Housing of an air gripper, 1,500 a year. Heights are from the base, other sizes from the bore axis.

- Piston Ø25; its bumper meets a roof at 37. Below, a plug, up to 9, rests on a 26 mm DIN 472 ring, at 3 to 4.2.
- Rack Ø11.92 above the piston, up to 64.8.
- Two shafts front to back, at ±12, height 51, meshing with the rack. Bearings Ø17, outer faces 13 from the middle, held by 17 × 1 rings. Inside each bearing, 5 to 8 from the middle, a seal cover Ø16.95 with O-rings to bore and shaft keeps the air in.
- Finger plates turn 15.5 from the middle, radius 10.5. The bridge joining them passes 19 from the shaft, swinging 93° up and over.
- Base: recess Ø26 H9 × 3; two M6 on a 30 mm square's diagonal.
- Broad faces: M6 at ±17, height 27; T-slots at ±4.5, mouth 5.2, pocket 6.6 × 3.3, depth 5.5.
- Left: two M6, 24 apart, height 20. Right: two M5 ports.
- Air 0.7 MPa.

Everything is placed from one bore axis, so the body is one block of 6063-T6, 45 × 40 × 69 mm. Its extrusion carries the mouths of the switch slots; a cutter adds the undercuts. About 2 mm of wall stays between slot and cylinder.

Above 40 mm the block is milled to a head 30 mm thick, 0.5 mm inside the finger plates. The crown drops 3 mm to each side: a square corner would stand 20.8 mm from the shaft, and the bridge passes at 19.

Recess, cylinder and rack guide are all bored from the base. The pinion bores run straight through at Ø17, so both bearings of a shaft are in line. Two Ø3.5 drillings join the cylinder to them, which puts closing air on the full piston area.

Hard anodising gives the cylinder a wearing surface, and the three bores from the base are cut over size for it. 30° ramps lead the O-rings in.

CAD program (FreeCAD, mm):

```python
"""Body."""

import FreeCAD as App
import Part
from FreeCAD import Vector
import math

LEAD_IN = 0.3
DRILL_POINT = 140
SEAL_LEAD_ANGLE = 30  # on the steps in the body that an O-ring is pushed over
SEAL_LEAD_SLOPE = math.tan(math.radians(SEAL_LEAD_ANGLE))
PITCH = {3: 0.5, 4: 0.7, 5: 0.8, 6: 1}  # ISO metric coarse threads
BODY_X, BODY_Y, BODY_Z, BODY_CORNER = 45, 40, 69, 0.8
STEP_Z, HEAD_Y = 40, 30
CROWN_X, CROWN_DROP, CROWN_BREAK = 30, 3, 0.4
SHAFT_X, SHAFT_Z = 12, 51
GROOVE_X, GROOVE_MOUTH, GROOVE_DEPTH, GROOVE_LIP_R = 4.5, 5.2, 5.5, 0.5
GROOVE_POCKET_W, GROOVE_POCKET_H = 6.6, 3.3  # T-slot for cylinder switches; its cutter leaves square corners
GROOVE_EXTRUDED = 4.5  # depth as extruded, so that none is left in the head
H9_OVER = 0.05
H7_OVER = 0.03
MOUNT_M, MOUNT_SINK = 6, 0.5
THROUGH_X, THROUGH_Z = 17, 27
THROUGH_THREAD = 12  # from each end
BASE_HOLE_XY, BASE_THREAD = 15, 12
SIDE_HOLE_Y, SIDE_HOLE_Z, SIDE_THREAD = 12, 20, 10  # on the left side
RECESS_D, RECESS_DEPTH = 26, 3
RECESS_CUT_D = RECESS_D + H9_OVER
PORT_M, PORT_Y, PORT_THREAD = 5, 8, 5
OPEN_PORT_Z, CLOSE_PORT_Z = 10, 34.5  # 2 of wall between the upper port's thread and the M6 thread under it
ORIFICE_D, CLOSE_ORIFICE_RISE = 1.5, 1.2
BORE_D, ROOF_Z = 25, 37
CAP_STOP_Z = 4.8  # one cone stops the cap, and leads the piston's and the cap's seal into the bore
GUIDE_D, GUIDE_TOP_Z, GUIDE_DRILL_D, GUIDE_DRILL_Z = 12, 65.4, 11.7, 66
BORE_CUT_D, GUIDE_CUT_D = BORE_D + H9_OVER, GUIDE_D + H7_OVER
AIRWAY_D, AIRWAY_X, AIRWAY_Z = 3.5, 10.5, 44
BEARING_D = 17
BEARING_W = 5
BEARING_Y = 8
SHAFT_RING_T, SHAFT_RING_GROOVE_D, SHAFT_RING_GROOVE_W = 1, 17.8, 1.1
CAP_RING_GROOVE_D = 27.2
CAP_RING_GROOVE_W = 1.3
END_FLOAT = 0.05
SHAFT_RING_Y = BEARING_Y + BEARING_W + END_FLOAT
SHAFT_GROOVE_Y = SHAFT_RING_Y + SHAFT_RING_T - SHAFT_RING_GROOVE_W
ORIGIN, UP = Vector(0, 0, 0), Vector(0, 0, 1)


def point_length(d):
    """Length of a drill's point."""
    return d / 2 / math.tan(math.radians(DRILL_POINT / 2))


def drill_depth(m, thread):
    """Full depth of the core hole under a blind thread."""
    return thread + 2 * PITCH[m]


def half_section(*points):
    """The half section (radius, z) of a round piece, to be revolved about Z."""
    corners = [Vector(r, 0, z) for r, z in points]
    return Part.Face(Part.makePolygon(corners + corners[:1]))


def drilled(d, depth):
    """The room that a drill leaves, from z = 0 down."""
    section = half_section((0, 0), (d / 2, 0), (d / 2, -depth), (0, -depth - point_length(d)))
    return section.revolve(ORIGIN, UP, 360)


def tapped(m, thread, blind=True):
    """The room of a tapped hole with its countersink, from z = 0 down."""
    sink = MOUNT_SINK if m == MOUNT_M else PITCH[m] / 5
    section = half_section((0, 0), (m / 2 + sink, 0), (m / 2, -sink), (m / 2, -thread), (0, -thread))
    hole = section.revolve(ORIGIN, UP, 360)
    if blind:
        hole = hole.fuse(drilled(m - PITCH[m], drill_depth(m, thread))).removeSplitter()
    return hole


def extrusion():
    """The extrusion, with the mouths of its four switch grooves."""
    block = Part.makeBox(BODY_X, BODY_Y, BODY_Z, Vector(-BODY_X / 2, -BODY_Y / 2, 0))
    block = block.makeFillet(BODY_CORNER, [e for e in block.Edges if e.BoundBox.ZLength > BODY_Z / 2])
    for x in (-GROOVE_X, GROOVE_X):
        for y in (-BODY_Y / 2, BODY_Y / 2):
            corner = Vector(x - GROOVE_MOUTH / 2, y - GROOVE_EXTRUDED, 0)
            block = block.cut(Part.makeBox(GROOVE_MOUTH, 2 * GROOVE_EXTRUDED, BODY_Z, corner))
    lips = [e for e in block.Edges if e.BoundBox.ZLength > BODY_Z / 2 and abs(e.CenterOfMass.x) < SHAFT_X]
    return block.makeFillet(GROOVE_LIP_R, lips)


def pinion_bore():
    """The room of half a pinion bore, from the head's face at z = 0 down. Its mouth and its ring groove have ramps for the cover's O-ring."""
    seat, groove, middle = BEARING_D / 2, SHAFT_RING_GROOVE_D / 2, -HEAD_Y / 2
    inner = middle + SHAFT_GROOVE_Y
    outer = inner + SHAFT_RING_GROOVE_W
    return half_section(
        (0, 0), (seat + LEAD_IN, 0), (seat, -LEAD_IN / SEAL_LEAD_SLOPE), (seat, outer), (groove, outer),
        (groove, inner), (seat, inner - (groove - seat) / SEAL_LEAD_SLOPE), (seat, middle), (0, middle),
    ).revolve(ORIGIN, UP, 360)


def placed(hole, mouth, outward):
    """A copy of a hole's room with its mouth at a point, on a face that looks outward."""
    copy = hole.copy()
    copy.Placement = App.Placement(mouth, App.Rotation(UP, outward))
    return copy


body = extrusion()

# Head: stepped in on both faces, and bevelled so that the bridges swing over it
for y in (-HEAD_Y / 2 - BODY_Y, HEAD_Y / 2):
    body = body.cut(Part.makeBox(BODY_X, BODY_Y, BODY_Z, Vector(-BODY_X / 2, y, STEP_Z)))
for s in (-1, 1):
    bevel = Part.Face(Part.makePolygon([
        Vector(s * CROWN_X / 2, -BODY_Y / 2, BODY_Z),
        Vector(s * BODY_X / 2, -BODY_Y / 2, BODY_Z - CROWN_DROP),
        Vector(s * BODY_X / 2, -BODY_Y / 2, BODY_Z),
        Vector(s * CROWN_X / 2, -BODY_Y / 2, BODY_Z),
    ]))
    body = body.cut(bevel.extrude(Vector(0, BODY_Y, 0)))
body = body.removeSplitter()
crown = [e for e in body.Edges
         if e.CenterOfMass.z > BODY_Z - CROWN_DROP and abs(e.CenterOfMass.y) > HEAD_Y / 2 - 0.01]
body = body.makeChamfer(CROWN_BREAK, crown)

# The switch grooves' undercuts, which run out in round ends on the head
for s in (-1, 1):
    y = s * (BODY_Y / 2 - GROOVE_DEPTH)
    for x in (-GROOVE_X, GROOVE_X):
        left, right = x - GROOVE_POCKET_W / 2, x + GROOVE_POCKET_W / 2
        sides = Part.makePolygon([Vector(left, y, STEP_Z), Vector(left, y, 0), Vector(right, y, 0), Vector(right, y, STEP_Z)])
        end = Part.Arc(Vector(right, y, STEP_Z), Vector(x, y, STEP_Z + GROOVE_POCKET_W / 2), Vector(left, y, STEP_Z))
        pocket = Part.Face(Part.Wire(sides.Edges + [end.toShape()]))
        body = body.cut(pocket.extrude(Vector(0, s * GROOVE_POCKET_H, 0)))

# Locating recess, ring groove, cap seat, cylinder and rack guide
recess, bore, guide, ring_top = RECESS_CUT_D / 2, BORE_CUT_D / 2, GUIDE_CUT_D / 2, RECESS_DEPTH + CAP_RING_GROOVE_W
body = body.cut(half_section(
    (0, 0), (recess + LEAD_IN, 0), (recess, LEAD_IN),
    (recess, RECESS_DEPTH), (CAP_RING_GROOVE_D / 2, RECESS_DEPTH), (CAP_RING_GROOVE_D / 2, ring_top), (recess, ring_top),
    (recess, CAP_STOP_Z), (bore, CAP_STOP_Z + (recess - bore) / SEAL_LEAD_SLOPE),
    (bore, ROOF_Z), (guide + LEAD_IN, ROOF_Z), (guide, ROOF_Z + LEAD_IN),
    (guide, GUIDE_TOP_Z), (GUIDE_DRILL_D / 2, GUIDE_TOP_Z), (GUIDE_DRILL_D / 2, GUIDE_DRILL_Z), (0, GUIDE_DRILL_Z),
).revolve(ORIGIN, UP, 360))
for x in (-AIRWAY_X, AIRWAY_X):
    body = body.cut(placed(drilled(AIRWAY_D, AIRWAY_Z - ROOF_Z), Vector(x, 0, ROOF_Z), Vector(0, 0, -1)))

# Pinion bores, H7 right through, with a ring groove at each end
for s in (-1, 1):
    for x in (-SHAFT_X, SHAFT_X):
        body = body.cut(placed(pinion_bore(), Vector(x, s * HEAD_Y / 2, SHAFT_Z), Vector(0, s, 0)))

# Mounting threads
for x in (-THROUGH_X, THROUGH_X):
    core = (MOUNT_M - PITCH[MOUNT_M]) / 2
    body = body.cut(Part.makeCylinder(core, BODY_Y, Vector(x, -BODY_Y / 2, THROUGH_Z), Vector(0, 1, 0)))
    for s in (-1, 1):
        thread = tapped(MOUNT_M, THROUGH_THREAD, blind=False)
        body = body.cut(placed(thread, Vector(x, s * BODY_Y / 2, THROUGH_Z), Vector(0, s, 0)))
for xy in (-BASE_HOLE_XY, BASE_HOLE_XY):
    body = body.cut(placed(tapped(MOUNT_M, BASE_THREAD), Vector(xy, xy, 0), Vector(0, 0, -1)))
for y in (-SIDE_HOLE_Y, SIDE_HOLE_Y):
    body = body.cut(placed(tapped(MOUNT_M, SIDE_THREAD), Vector(-BODY_X / 2, y, SIDE_HOLE_Z), Vector(-1, 0, 0)))

# Ports; the closing orifice stands high, to stay clear of the piston
inward = Vector(-1, 0, 0)
for y, z in ((-PORT_Y, OPEN_PORT_Z), (PORT_Y, CLOSE_PORT_Z)):
    mouth = Vector(BODY_X / 2, y, z)
    body = body.cut(placed(tapped(PORT_M, PORT_THREAD, blind=False), mouth, Vector(1, 0, 0)))
    body = body.cut(Part.makeCylinder((PORT_M - PITCH[PORT_M]) / 2, drill_depth(PORT_M, PORT_THREAD), mouth, inward))
for y, z in ((-PORT_Y, OPEN_PORT_Z), (PORT_Y, CLOSE_PORT_Z + CLOSE_ORIFICE_RISE)):
    body = body.cut(Part.makeCylinder(ORIFICE_D / 2, BODY_X / 2, Vector(BODY_X / 2, y, z), inward))

result = body.removeSplitter()
Part.show(result)
```
